This rear half of a drone's camera housing is also its hinge: the pilot tilts the camera by hand from level to 45° down, and it has to stay there in flight. It turns in 3.2 mm slots in two cheeks, 15.35 mm apart at the axis and 1.3 mm thick, with a rubber ring of 3 mm bore and 1 mm cord on each side, and just past 45° its lower rear edge meets a wall, there 5.5 mm behind the axis. The front half is 13.6 × 12 mm outside with 3 mm corners, starts 1.6 mm forward of the axis and has a recess of 11.4 × 9.8 mm, 1.6 mm deep; an 8 × 7 mm camera sits with its back 0.8 mm forward of the axis, and its flat cable with a plug 7.6 × 1.1 mm leaves rearward. Yearly need: 60,000.

Hinge pins and housing in one ABS moulding save two parts. The mould parts through the axis, so the round trunnions need no slides.

The trunnions are 3 mm thick and 19.2 mm long over both ends, enough to pass right through the cheeks. The body is 13.6 mm wide, which leaves 0.87 mm on each side for a 1 mm ring. The rings are thus squeezed by an eighth, and their friction holds the angle without a screw.

The back lies 1.6 mm behind the axis. With the half height of 6 mm, its lower edge swings to (1.6 + 6) × sin 45° = 5.4 mm at 45°. That is 0.1 mm short of the wall, which stops it at about 47°.

A slot of 8.4 × 1.6 mm lets the cable's plug through. Two ribs beside it carry the camera, which is glued on. A lip 1.4 mm long enters the front half with 0.03 mm all round for cement.

The model, in build123d:

```python
"""Camera back."""

import math
from build123d import *

COVER_WALL = 1.1
DRAFT = 1.0
CEMENT = 0.06
CAMERA_W = 13.6
CAMERA_H = 12
CAMERA_R = 3
CAMERA_BACK = 1.6
TRUNNION_D = 3
TRUNNION_L = 2.8
FLEX_SLOT = (8.4, 1.6)
CUT = Mode.SUBTRACT


def rise(length, angle=DRAFT):
    return abs(length) * math.tan(math.radians(angle))


def wedge(x0, x1, y0, y1, root, tip, draft=0.7):
    """A block that is x0..x1 by y0..y1 at z = tip and widens by its draft toward z = root."""
    grow = rise(tip - root, draft)
    ends = [Wire.make_polygon([(x0 - g, y0 - g, z), (x1 + g, y0 - g, z), (x1 + g, y1 + g, z), (x0 - g, y1 + g, z)]) for z, g in ((root, grow), (tip, 0))]
    return Solid.make_loft(ends, ruled=True) if draft else Solid.make_box(x1 - x0, y1 - y0, abs(tip - root), Plane((x0, y0, min(root, tip))))


def rib(x0, x1, y0, y1, root, tip, draft=0.7, mode=Mode.ADD):
    add(wedge(*sorted((x0, x1)), *sorted((y0, y1)), root, tip, draft), mode=mode)


def block(x0, x1, y0, y1, z0, z1, mode=Mode.ADD):
    rib(x0, x1, y0, y1, z0, z1, 0, mode)


def camera_section(y, inset):
    with BuildSketch(Plane.XZ.offset(-y)) as section:
        RectangleRounded(CAMERA_W - 2 * inset, CAMERA_H - 2 * inset, CAMERA_R - inset)
    return section.sketch


with BuildPart() as back:
    loft([camera_section(-CAMERA_BACK, 0.03), camera_section(0, 0), camera_section(CAMERA_BACK, 0.03)], ruled=True)
    Cylinder(TRUNNION_D / 2, CAMERA_W + 2 * TRUNNION_L, rotation=(0, 90, 0))
    chamfer(back.edges().group_by(Axis.X)[0] + back.edges().group_by(Axis.X)[-1], 0.3)
    extrude(camera_section(CAMERA_BACK, COVER_WALL + CEMENT / 2), 1.4, dir=(0, 1, 0))  # the lip that is cemented into the shell
    loft([camera_section(-CAMERA_BACK + 1.1, 2.3), camera_section(CAMERA_BACK + 1.4, 2.24)], ruled=True, mode=CUT)
    for s in (-1, 1):
        block(-4.8, 4.8, -CAMERA_BACK + 1, 0.8, s * 1.6, s * 2.7)  # the module is glued on these ribs
    with BuildSketch(Plane.XZ):
        RectangleRounded(*FLEX_SLOT, 0.3)
    extrude(amount=CAMERA_BACK, mode=CUT)

result = back.part
```
